- Guides a sprung pin with which a probe finds the zero of a robot joint.
- Quantity: six per robot, 7,200 a year.
- Datum: the faced seat on one link's wall, z outward. It screws into an M8 thread through that wall, which is 8 mm thick or more.
- The other link passes 19.5 mm below the seat, with a V notch 2 mm deep.
- Pin: 3.98 mm across, with a 6.6 mm head at its outer end. At rest its tip is 16 mm below the seat and the head's underside 12 mm above it. It moves 5.2 mm inward. A clip under the cartridge's inner end holds it.
- Spring: 6 mm outside, 10 mm long as fitted, under the pin's head.
- Probe and dust cap both have an M12 × 1 female thread.
- It is tightened with a spanner. Splashes and oil mist.

Everything sits on one axis, so this is a lathe part. Hexagon bar of 13 mm across flats just contains the M12 × 1 thread and leaves a 5 mm spanner hexagon without milling. Stainless 303 cuts freely and needs no coating, which would spoil the fits.

The hexagon's underside is the seat. Below it an M8 shank runs down 11 mm, which leaves 8.5 mm to the passing link. Above, the M12 thread ends at 12 mm, right under the pin's head.

The 4 mm bore is reamed. The pin has 0.02 mm of play, as any tilt would show up as an error of zero.

The spring room is 7 mm across and 10 mm deep. It takes the spring, and also the 6.6 mm head when the probe presses it in. Both threads end in reliefs, so hexagon and probe seat squarely. The walls there are thinnest, 1.1 mm at the M8 and 1.75 mm at the M12, so it must be tightened gently.

CAD program (build123d, mm):

```python
"""Gauge cartridge."""

import math
from collections import namedtuple
from build123d import *

X = Vector(1, 0, 0)
Z = Vector(0, 0, 1)
ORIGIN = Vector(0, 0, 0)
LEAD_IN = 0.8
PITCH = {3: 0.5, 4: 0.7, 5: 0.8, 6: 1, 8: 1.25, 10: 1.5, 12: 1.75, 16: 2}
GAUGE_NOSE = 11
GAUGE_HEAD = 12
NOTCH = 2
GAUGE_PIN_D = 4
GAUGE_SPRING = (0.4, 6, 10, 14, 5)
GAUGE_HEX = (13, 5)
PROBE_THREAD = (12, 1)


def facing(at, up, x_dir=None):
    """The plane through a point that looks along up."""
    return Plane(origin=at, z_dir=up, x_dir=x_dir or (X if abs(up.X) < 1e-6 else Z.cross(up) * math.copysign(1, up.X)))


def outline(points, plane=Plane.XY):
    """A polygon; a third number rounds that corner."""
    with BuildSketch() as sketch:
        with BuildLine():
            Polyline(*[p[:2] for p in points], close=True)
        make_face()
        for p in (p for p in points if len(p) > 2):
            fillet(sketch.vertices().sort_by_distance((*p[:2], 0))[0], p[2])
    return plane * sketch.face()


def turned(profile, at=ORIGIN, up=Z, mode=Mode.ADD):
    """Revolves a profile of (radius, height) about up."""
    plane = facing(at, up)
    revolve(outline(profile, Plane(origin=at, x_dir=plane.x_dir, z_dir=-plane.y_dir)), Axis(at, up), mode=mode)


def sleeve(bore, od, low, high, edge=0.0):
    """Profile of a plain ring or pin, with broken edges."""
    a, b = bore / 2, od / 2
    outer = [(b - edge, low), (b, low + edge), (b, high - edge), (b - edge, high)] if edge else [(b, low), (b, high)]
    return outer + ([(a + edge, high), (a, high - edge), (a, low + edge), (a + edge, low)] if edge and bore else [(a, high), (a, low)])


def rods(points, up, d, length, mode=Mode.SUBTRACT):
    """Cylinders from the points down against up."""
    add([Solid.make_cylinder(d / 2, length, facing(p - up * length, up)) for p in points], mode=mode)


Seat = namedtuple("Seat", "name at up d height cored fit true", defaults=(0, False, False))  # a round face or bore: its floor lies at `at`; a fit has a lead-in; a true floor sets an axis, and is flat to 0.02
Mouth = namedtuple("Mouth", "name at up d height", defaults=(0,))  # a lead-in at the other end of a bore
Groove = namedtuple("Groove", "name d floor low high")  # turned about z, from a shaft or bore of d to the diameter of its floor
Holes = namedtuple("Holes", "name kind points up d depth pitch", defaults=(0,))  # drill, ream or tap from the points down; a spot face clears depth above them
Flat = namedtuple("Flat", "name at up points height corner", defaults=(0,))  # a polygon in the plane that faces up, cleared height above it
Rim = namedtuple("Rim", "name at up d height width")  # an outside diameter that stands on `at`, cleared width round it
Notch = namedtuple("Notch", "name at up along length")  # a V groove of 90 degrees


def machine(features):
    for f in features:
        if isinstance(f, Seat):
            r, h = f.d / 2, f.height
            mouth = [(r, h - LEAD_IN), (r + LEAD_IN, h)] if f.fit else [(r, h)]
            turned([(0, 0), (r, 0), *mouth, (0, h)], f.at, f.up, Mode.SUBTRACT)
        elif isinstance(f, Mouth):
            turned([(0, -LEAD_IN), (f.d / 2, -LEAD_IN), (f.d / 2 + LEAD_IN, 0), (0, 0)], f.at, f.up, Mode.SUBTRACT)
        elif isinstance(f, Groove):
            turned(sleeve(*sorted((f.floor, f.d + math.copysign(1, f.d - f.floor))), f.low, f.high), mode=Mode.SUBTRACT)
        elif isinstance(f, Rim):
            turned(sleeve(f.d, f.d + 2 * f.width, 0, f.height), f.at, f.up, Mode.SUBTRACT)
        elif isinstance(f, Flat):
            extrude(outline([(*p, f.corner) if f.corner else p for p in f.points], facing(f.at, f.up)), f.height, f.up, mode=Mode.SUBTRACT)
        elif isinstance(f, Notch):
            with BuildSketch(mode=Mode.PRIVATE) as mouth:
                SlotOverall(f.length + 2 * NOTCH + 1, 2 * NOTCH + 1)
            extrude(facing(f.at + f.up / 2, f.up, f.along) * mouth.face(), NOTCH + 0.48, -f.up, taper=45, mode=Mode.SUBTRACT)
        elif f.kind == "spot":
            rods(f.points, -f.up, f.d, f.depth)
        else:
            rods(f.points, f.up, f.d, f.depth)
            if f.kind == "tap":
                pitch = f.pitch or PITCH[f.d]
                rods(f.points, f.up, f.d - pitch, f.depth + 2 * pitch)
            for p in f.points if f.kind == "ream" and f.d > 20 else ():  # the point of a large drill
                turned([(0, 0), (f.d / 2 - 0.05, 0), (f.d / 2 - 0.05, 0.6), (0, 0.6 + 0.3 * f.d)], p - f.up * f.depth, -f.up, Mode.SUBTRACT)


SPRING_FLOOR = GAUGE_HEAD - GAUGE_SPRING[2]
HEX_R, PROBE_R = GAUGE_HEX[0] / 2, PROBE_THREAD[0] / 2
GAUGE_PROFILE = [
    (GAUGE_PIN_D / 2, -GAUGE_NOSE), (3.2, -GAUGE_NOSE), (4, 0.8 - GAUGE_NOSE), (4, 0), (HEX_R + 1.2, 0), (HEX_R + 1.2, GAUGE_HEX[1] - 0.7), (HEX_R, GAUGE_HEX[1]),
    (PROBE_R, GAUGE_HEX[1]), (PROBE_R, GAUGE_HEAD - 0.7), (PROBE_R - 0.7, GAUGE_HEAD), (GAUGE_PIN_D / 2, GAUGE_HEAD),
]
GAUGE_CUTS = [Groove("thread relief", 8, 6.2, -2.5, 0), Groove("probe thread relief", PROBE_THREAD[0], 10.5, GAUGE_HEX[1], GAUGE_HEX[1] + 1.5), Holes("spring room", "spot", [Z * SPRING_FLOOR], Z, 7, GAUGE_SPRING[2])]

with BuildPart() as part:
    turned(GAUGE_PROFILE)
    with BuildSketch():
        RegularPolygon(HEX_R, 6, major_radius=False)
    extrude(amount=GAUGE_HEAD, both=True, mode=Mode.INTERSECT)
    machine(GAUGE_CUTS)

result = part.part
```
